We need 400 a year of a small support that holds a cable bundle where it leaves the turning base of a welding robot.

Take the joint's vertical axis as the datum. Two spacers, 10 mm across, stand at x = -48 and +48 mm on y = 0, and the part lies on their tops under M4 cap screws. The bundle comes up on the axis in a split rubber strain-relief grommet. This needs a 42 mm hole in a wall about 3 mm thick, and its rim is 52 mm across. A motor with a flat side stands at y = 40 mm, over the full height, and is lowered in after your part is fitted.

The bundle twists 170 degrees each way below the grommet. Allow for a 100 N pull along it when someone tugs the cables. The space is closed and dry.

This is a flat bridge over two posts, so I laser-cut it from 3.04 mm mild steel sheet, which suits the grommet's groove, and zinc plate it.

The outline starts as a 105 mm disc, enough to carry the M4 heads at 48 mm. A full disc would run into the motor at 40 mm, so I cut both sides to a width of 60 mm. That leaves 10 mm to the motor and still backs the grommet's 52 mm rim all round. Having both sides alike means the plate can't be fitted the wrong way round.

The weakest section is across the 42 mm hole, where 18 mm of width is left. With 100 N in the middle of the 96 mm span the moment is 2,400 N mm, and 2,400 / (18 × 3.04² / 6) = 87 MPa, well under the steel's 235. The screw holes are 4.5 mm, which takes up small errors in the posts.

The model, in OpenSCAD:

```openscad
// Relief plate.

$fn = 96;

CLEARANCE = 4.5;  // M4
PLATE = 3.04;
RELIEF_D = 105;
RELIEF_W = 60;
RELIEF_HOLE = 42;
RELIEF_PCD = 96;

RELIEF_POINTS = [[-RELIEF_PCD / 2, 0], [RELIEF_PCD / 2, 0]];

module relief_blank() {
    difference() {
        intersection() {
            circle(d = RELIEF_D, $fn = 256);
            square([2 * RELIEF_D, RELIEF_W], center = true);
        }
        circle(d = RELIEF_HOLE, $fn = 192);
        for (p = RELIEF_POINTS)
            translate(p) circle(d = CLEARANCE);
    }
}

linear_extrude(height = PLATE) relief_blank();
```
